Make the crank that turns a toy gear motor's shaft into a leg's motion.

Datum: the shaft's tip, on its axis; outward positive, mm.
- Shaft: plastic, 5.4 across with two flats 3.6 apart, 7.9 long. A 1.9 hole in its end takes a 2.2 × 6.5 self-tapping screw with a 4.2 head.
- A fixed plate lies at −6.5.
- Leg pin: steel, 2 × 12, parallel to the shaft at 7 radius. The maker presses it in, and nothing else holds it.
- The leg, 2.5 thick, turns on the pin with its inner face at +8.4. It rubs on the crank and needs 0.3 play on each side. A 4 long collar beyond it ends flush with the pin.
- Torque 0.02 N m running, 0.04 N m stalled, at 90 rpm, dry.
- A child pushes it on by hand.
- 40,000 a year.

The leg rubs on it dry and it must grip both shaft and pin, so I mould it in acetal. It is 12.1 long, from a socket 4 deep over the shaft to a bearing face at +8.1, which gives the leg its 0.3.

The socket is only 0.03 tight: the flats drive, and the screw keeps it on. The screw's head sits in a well on a 1.5 floor.

The pin hole is 4.9 deep, which leaves 7.1 of pin for leg, play and collar. Its bore is 1.95, held between 1.92 and 1.985, because the press alone keeps the pin in.

At stall the pin sees 0.04/0.007, under 6 N square to the arm, so a 6.4 × 5 arm is ample. I core it to 1.3 walls to avoid sink, and a second hole cores the tip. The leg bears on a 4.4 boss, 1.5 high, beside the pocket, so the core draws straight out.

The model, in CadQuery:

```python
"""Crank. The socket takes the TT motor's shaft, 5.4 with flats 3.6 apart.

The origin is on the axis at the socket's mouth, 4 inward of the shaft's tip; z points outward.
"""

import cadquery as cq

PLY = 2.5  # basswood model plywood
ROD_D = 2
END_PLAY = 0.3
BUSH_END_PLAY = 0.2
PRESS = 0.1  # interference of the collar on its pin
SOCKET_PRESS = 0.03  # a crank goes on under a thumb: the flats drive it, and its screw keeps it on
LEAD_IN = 0.3
DRAFT = 1
CORNER_R = 0.4  # inside corners of the mouldings
GRIP_BORE = ROD_D - PRESS / 2  # half the collar's interference, as the crank is harder
CRANK_R = 7
GEARBOX_T = 18.8
SHAFT_D = 5.4
SHAFT_FLATS = 3.6
SHAFT_L = 36.8
PLATE_IN = GEARBOX_T / 2
PLATE_OUT = PLATE_IN + PLY
COLLAR_L = 4
CRANK_PIN_L = 12
PIVOT_ROD_L = 62
BUSH_L = PIVOT_ROD_L / 2 - COLLAR_L - PLATE_OUT - 2 * BUSH_END_PLAY
BUSH_SPIGOT_L = 3
ROCKER_IN = PLATE_OUT + BUSH_END_PLAY + BUSH_L - BUSH_SPIGOT_L
ROCKER_MID = ROCKER_IN + PLY / 2
LEG_MID = ROCKER_MID + PLY + 0.5
SOCKET_D, SOCKET_DEPTH = 7.6, 4
CRANK_IN = SHAFT_L / 2 - SOCKET_DEPTH
CRANK_H = LEG_MID - PLY / 2 - END_PLAY - CRANK_IN
ARM_W, ARM_T, ARM_TIP, ARM_TAIL = 6.4, 5, 10.5, 3.5
THRUST_D, THRUST_H = 4.4, 1.5  # boss on which the leg bears, clear of the arm; it stands beside the arm's pocket, so that the core draws freely
CRANK_WALL = 1.3
PIN_DEPTH = CRANK_PIN_L - COLLAR_L - PLY - 2 * END_PLAY  # with the collar flush on the pin's end, the leg has its play
CRANK_SCREW_HEAD = 4.2
CRANK_SCREW_HOLE, SCREW_SEAT = 2.4, SOCKET_DEPTH + 1.5

face = CRANK_H - THRUST_H
inward = cq.Plane(origin=(0, 0, face), xDir=(1, 0, 0), normal=(0, 0, -1))


def bar(start, end, width):
    """A round-ended bar between two centres."""
    return cq.Workplane(inward).center((start + end) / 2, 0).slot2D(end - start + width, width)


holes = [(CRANK_R, 0), (ARM_TIP, 0)]  # the outer one cores the arm's tip

arm = bar(-ARM_TAIL, ARM_TIP, ARM_W).extrude(ARM_T, taper=DRAFT).faces("<Z").edges().fillet(0.5)
socket_boss = cq.Workplane("XY").circle(SOCKET_D / 2).extrude(face, taper=-DRAFT)
thrust_boss = (
    cq.Workplane("XY", origin=(CRANK_R, 0, face))
    .circle(THRUST_D / 2)
    .extrude(THRUST_H, taper=DRAFT)
)
# cored out to an even wall
pocket = (
    bar(-ARM_TAIL, CRANK_R - ARM_W / 2 - GRIP_BORE / 2, ARM_W - 2 * CRANK_WALL)
    .extrude(ARM_T - CRANK_WALL, taper=DRAFT)
    .faces("<Z")
    .edges()
    .fillet(2 * CORNER_R)
)
bores = (
    cq.Workplane("XY", origin=(0, 0, CRANK_H))
    .pushPoints(holes)
    .circle(GRIP_BORE / 2)
    .extrude(-PIN_DEPTH)
)
socket = (
    cq.Workplane("XY")
    .circle((SHAFT_D - SOCKET_PRESS) / 2)
    .extrude(SOCKET_DEPTH)
    .intersect(
        cq.Workplane("XY").box(
            SHAFT_D, SHAFT_FLATS - SOCKET_PRESS, SOCKET_DEPTH, centered=(True, True, False)
        )
    )
)
crank = arm.union(socket_boss).union(thrust_boss).cut(pocket).cut(bores).cut(socket)

mouths = [wire for end in crank.faces("<Z or >Z").vals() for wire in end.innerWires()]
crank = crank.newObject(mouths).edges().chamfer(LEAD_IN)

# well for the screw's head
well = (
    cq.Workplane("XY", origin=(0, 0, SCREW_SEAT))
    .circle(CRANK_SCREW_HEAD / 2 + 0.2)
    .extrude(face - SCREW_SEAT, taper=-DRAFT)
)
screw_hole = cq.Workplane("XY").circle(CRANK_SCREW_HOLE / 2).extrude(face)

result = crank.cut(well).cut(screw_hole)
```
